A gripper's body splits on its middle plane, Y = 0; this is the +Y half. Z starts at the mounting face, and the jaws open along X.

- Base: meets you at Z 16.5 on metal stops, with a sponge gasket round them, 6 mm spigots, 2 high, and M3 screws at X ±27.8, Y 15.3.
- Motor housing: 46 mm round to Z 44.5, O-ring at Z 42; flange 45 × 46, 3 thick, M3 at X ±18.3, Y 19.
- Finger pins, 5 mm: X ±16, Z 106, 540 N each. A block 21 thick hangs between the halves there, with arms that reach Y 18.5 from Z 93.5 to 101.5; cranks swing outside from Y 15.
- Strut pins, 5 mm, ending at Y 10: X ±36.7, Z 98.5, 525 N each.
- A yoke reaching Y 18.5 travels between Z 45 and 93.
- Push links 9 mm thick and struts 12.5 mm thick swing out through both sides.
- Palm plate: Z 131.7, M3 at X ±11, Y 4.5.
- Drive screw: on the axis, up to Z 118. With the palm plate off, a key must reach the 3 mm socket in its end.

Splash may enter above the motor, never beside it. 600 a year.

The cranks leave 15 mm, so the body is 14.5 mm deep there. The motor needs more, and a raised panel to Y 25.5 leaves 2.45 mm of wall over the round of its housing and 2.2 mm over the flange.

The half is milled from 6061-T6 plate and black anodised. Nearly all of it opens toward the joint plane, so cutters reach the rooms from one side.

A 6 mm wall, from Z 38 to 44, separates dry from wet. The housing's O-ring seals in it, and a groove 1.5 mm wide and 0.4 mm deep on the joint face takes a bead of sealant from there to the base.

Bosses stand inward at the pins. The finger pins bear over 3.5 mm: 540 / (5 × 3.5) = 31 MPa. The strut pins sit in blind holes, at about 19 MPa. The side slots clear push links and struts by about 0.5 mm.

Two 6 mm seats take the base's spigots. Four M3 threads hold the other half.

The model, in build123d:

```python
"""Front shell."""

from functools import cache
from math import atan2, cos, radians, sin, tan
from build123d import *

SLIP = 0.03  # on the hole of a pin that slides in
GAP = 0.1  # between milled faces that slide together
EDGE, FINE_EDGE = 0.4, 0.3  # broken edges and lead-ins
BODY_Y, PANEL_Y = 14.5, 25.5
FOOT_X, WAIST_X, NOSE_Z = 46.5, 30, 131.7
BODY_SIDE = [(FOOT_X, 39, 10), (WAIST_X, 58.5, 10), (WAIST_X, 83, 10), (43.7, 96.8, 5.5), (18.6, NOSE_Z, 10)]  # x, z, radius
BEVEL_W, BEVEL_H, BLEND = 3, 2, 1
PANEL_X, PANEL_FOOT_X, PANEL_FLAT_X = 25.5, 32.3, 21.7
PANEL_HEAD = [(PANEL_X, 90.6, 10), (0, 110.2, 12)]
PANEL_STEP = [(PANEL_FOOT_X, 27, 8), (PANEL_X, 35, 8)]
PANEL_BEVEL_W, PANEL_BEVEL_H = 12, 9
SEAM_Z = 16.5
STOP_D = 6
STOP_SPIGOT = 2  # two of the stops reach into the front shell and locate it
BASE_SCREW = (27.8, 15.3)
MOTOR_SCREW = (18.3, 19)
ROOM_Y, DEEP_Y, DEEP_X, DEEP_R = 12, 23.5, 23.3, 3
WALL_Z = (38, 44)  # the wall that closes the motor room
WING_X, WING_Y, CORNER_R = 43, 10, 3.2
BEAD_GROOVE, BEAD_R = (1.5, 0.4), 6  # in each shell, for the sealant between them
BEAD_X = (WING_X + FOOT_X) / 2
RELEASE_D = 5
UPPER_ROOM = [(20, 54, CORNER_R), (27.5, 58, CORNER_R), (27.5, 84, 6), (31, 88, 6), (31, 109, 6), (23.5, 119, CORNER_R)]
PUSH_SLOT_Y, PUSH_SLOT = 5, [(19, 45.4), (50, 63.6), (50, 100), (19, 100)]
STRUT_SLOT_Y, STRUT_SLOT = 6.8, [(27, 98), (50, 98), (50, 123), (25.6, 123), (25.6, 110)]
A_BOSS_D, F_BOSS_D = 11, 8.6
SHELL_SCREWS = [(31, 46), (16.5, 123)]
PALM_SCREW = (11, 4.5)
A = Vector(16, 106)
CARRIER_ANGLE = -20
D_TO_E = 22
PIN_D = 5
FORK_W = 8
CUP_D = 46
CUP_TOP = 44.5
CUP_FLANGE_T = 3
CUP_FLATS, CUP_FLANGE_GAP = (22.3, 23.1), 0.2  # they leave the base gasket a land of 2 all round
ORING_Z = 42
SCREW_Z = (15.9, 118)
BLOCK_Y = 10.5
BOSS_Y = BLOCK_Y + GAP
SCREWS = {2: (0.4, 2.2, 3.8, 1.5), 3: (0.5, 3.4, 5.5, 2.5), 4: (0.7, 4.5, 7, 3), 6: (1, 6.6, 10, 5)}
M3_DEPTH = 6.5
M3_DEEP = 8.5
BASE_THREAD = 9.5
ANCHOR_DEPTH = 6.5


def polar(length, angle):
    return Vector(length * cos(radians(angle)), length * sin(radians(angle)))


F = A + polar(D_TO_E, CARRIER_ANGLE)
DOWN = (Align.CENTER, Align.CENTER, Align.MAX)


def rounded(corners):
    """A polygon of (x, y) or (x, y, corner radius)."""
    with BuildSketch(mode=Mode.PRIVATE) as sketch:
        Polygon(*[c[:2] for c in corners], align=None)
        for x, y, radius in (c for c in corners if len(c) == 3):
            fillet(sketch.vertices().sort_by_distance((x, y, 0))[0], radius)
    return sketch.sketch


def both_sides(half):
    """The corners of a right half, followed by those of the left."""
    return [*half, *[(-c[0], *c[1:]) for c in reversed(half) if c[0]]]


def four(x, y):
    return [(x, y), (-x, y), (-x, -y), (x, -y)]


def facing(out, *points):
    """Places on a face that looks along out."""
    return Locations(*[Plane(p, z_dir=out).location for p in points])


def bore(d, depth, lead_in=0):
    Cylinder(d / 2, depth, align=DOWN, mode=Mode.SUBTRACT)
    if lead_in:
        Cone(d / 2, d / 2 + lead_in, lead_in, align=DOWN, mode=Mode.SUBTRACT)


def tapped(d, depth):
    """A tapped hole; its core hole goes two pitches deeper."""
    bore(d, depth)
    bore(d - SCREWS[d][0], depth + 2 * SCREWS[d][0])


def body_outline(bottom=0):
    return rounded(both_sides([(FOOT_X, bottom), *BODY_SIDE]))


def panel_outline(bottom=0):
    return rounded(both_sides([(PANEL_FOOT_X, bottom), *PANEL_STEP, *PANEL_HEAD]))


def panel_head(half_width, bottom):
    """The panel's pointed outline without its foot, grown or shrunk to a half width."""
    grow = half_width - PANEL_X
    (_, shoulder, r0), (_, peak, r1) = PANEL_HEAD
    pitch = atan2(peak - shoulder, PANEL_X)
    peak += grow / cos(pitch)
    return both_sides([(half_width, *bottom), (half_width, peak - half_width * tan(pitch), r0 + grow), (0, peak, r1 + grow)])


def level_edges(part, *heights):
    """The edges that run round the body at these heights above its middle plane."""
    return [e for e in part.edges() if e.center().Z > 1e-3 and any(all(abs((e @ t).Y - y) < 1e-4 for t in (0, 0.5, 1)) for y in heights)]


@cache
def half_skin():
    """The front half of the body, solid."""
    with BuildPart(mode=Mode.PRIVATE) as panel:
        extrude(Plane.XZ * rounded(panel_head(PANEL_FLAT_X + PANEL_BEVEL_W, (0,))), -PANEL_Y)
        chamfer(level_edges(panel, PANEL_Y), PANEL_BEVEL_W, PANEL_BEVEL_H, reference=panel.faces().sort_by(Axis.Y)[-1])
        fillet(level_edges(panel, PANEL_Y), BLEND)
        extrude(Plane.XZ * panel_outline(), -PANEL_Y, mode=Mode.INTERSECT)
    with BuildPart(mode=Mode.PRIVATE) as skin:
        extrude(Plane.XZ * body_outline(), -BODY_Y)
        chamfer(level_edges(skin, BODY_Y), BEVEL_W, BEVEL_H, reference=skin.faces().sort_by(Axis.Y)[-1])
        fillet(level_edges(skin, BODY_Y, BODY_Y - BEVEL_H), BLEND)
        rim = level_edges(skin, BODY_Y)
        add(panel.part)
        fillet([e for e in level_edges(skin, BODY_Y) if all((e @ 0.5 - r @ 0.5).length > 1e-3 for r in rim)], BLEND)
    return skin.part


def flange_recess():
    return rounded([(x, y, CORNER_R) for x, y in four(*[half + CUP_FLANGE_GAP for half in CUP_FLATS])])


def shell_screws(y):
    return [(side * x, y, z) for x, z in SHELL_SCREWS for side in (1, -1)]


@cache
def hollow_shell():
    """What the two shells have in common."""
    with BuildPart(mode=Mode.PRIVATE) as rooms:
        extrude(Plane.XZ * rounded(panel_head(DEEP_X, (WALL_Z[1], 4.2))), -DEEP_Y)
        fillet(rooms.edges().group_by(Axis.Y)[-1], DEEP_R)
        extrude(Plane.XZ * rounded(both_sides([(WING_X, 0), (WING_X, WALL_Z[0], CORNER_R)])), -WING_Y)
        extrude(Plane.XZ * rounded(both_sides(UPPER_ROOM)), -ROOM_Y)
        for slot, depth in ((PUSH_SLOT, PUSH_SLOT_Y), (STRUT_SLOT, STRUT_SLOT_Y)):
            mirror(extrude(Plane.XZ * rounded(slot), -depth), Plane.YZ)
        for pin, d, y in ((A, A_BOSS_D, BOSS_Y), (F, F_BOSS_D, FORK_W / 2)):
            with facing((0, -1, 0), (pin.X, y, pin.Y), (-pin.X, y, pin.Y)):
                bore(d, PANEL_Y)
    with BuildPart(mode=Mode.PRIVATE) as shell:
        add(half_skin())
        split(bisect_by=Plane.XY.offset(SEAM_Z))
        add(rooms.part, mode=Mode.SUBTRACT)
        with Locations((0, 0, CUP_TOP + DEEP_R)):  # the motor housing's seat
            bore(CUP_D + GAP, CUP_TOP)
        extrude(flange_recess(), SEAM_Z + CUP_FLANGE_T, mode=Mode.SUBTRACT)
        with facing((0, 0, -1), *[(x, y, SEAM_Z + CUP_FLANGE_T) for x, y in four(*MOTOR_SCREW)[:2]]):
            tapped(3, M3_DEPTH)
        with facing((0, -1, 0), *[(side * A.X, BOSS_Y, A.Y) for side in (1, -1)]):
            bore(PIN_D, BODY_Y, EDGE)
        with facing((0, -1, 0), *[(side * F.X, FORK_W / 2, F.Y) for side in (1, -1)]):
            bore(PIN_D + SLIP, ANCHOR_DEPTH, EDGE)
        with facing((0, 0, -1), *[(x, y, SEAM_Z) for x, y in four(*BASE_SCREW)[:2]]):
            tapped(3, BASE_THREAD)
        with Locations(*[(x, y, NOSE_Z) for x, y in four(*PALM_SCREW)[:2]]):
            tapped(3, M3_DEPTH)
        with Locations((0, 0, NOSE_Z)):  # under the palm plate a key reaches the screw's socket
            bore(RELEASE_D, NOSE_Z - SCREW_Z[1])
        extrude(Plane.XZ * bead_grooves(), BEAD_GROOVE[1], both=True, mode=Mode.SUBTRACT)
        with BuildSketch(Plane.XY.offset(WALL_Z[0])):  # lead-ins for the O-ring
            with Locations(((CUP_D + GAP) / 2, 0), (-(CUP_D + GAP) / 2, 0)):
                RegularPolygon(EDGE, 4)
        extrude(amount=CUP_TOP + DEEP_R - WALL_Z[0], mode=Mode.SUBTRACT)
    return shell.part


def bead_line(overrun=0):
    """The way of a bead of sealant on the shells' joint face, from the base gasket to the motor housing's O-ring."""
    foot, end = SEAM_Z - overrun, CUP_D / 2 - overrun
    with BuildLine(mode=Mode.PRIVATE) as line:
        FilletPolyline((BEAD_X, foot), (BEAD_X, ORING_Z), (end, ORING_Z), radius=BEAD_R)
    return line.wire()


def bead_grooves():
    with BuildSketch(mode=Mode.PRIVATE) as sketch:
        make_face(bead_line(1).offset_2d(BEAD_GROOVE[0] / 2).edges())
        mirror(about=Plane.YZ)
    return sketch.sketch


with BuildPart() as shell:
    add(hollow_shell())
    with facing((0, 0, -1), *[(x, y, SEAM_Z) for x, y in four(*BASE_SCREW)[:2]]):  # seats for the base's spigots
        bore(STOP_D, STOP_SPIGOT, FINE_EDGE)
    with facing((0, -1, 0), *shell_screws(0)):
        tapped(3, M3_DEEP)

result = shell.part
```
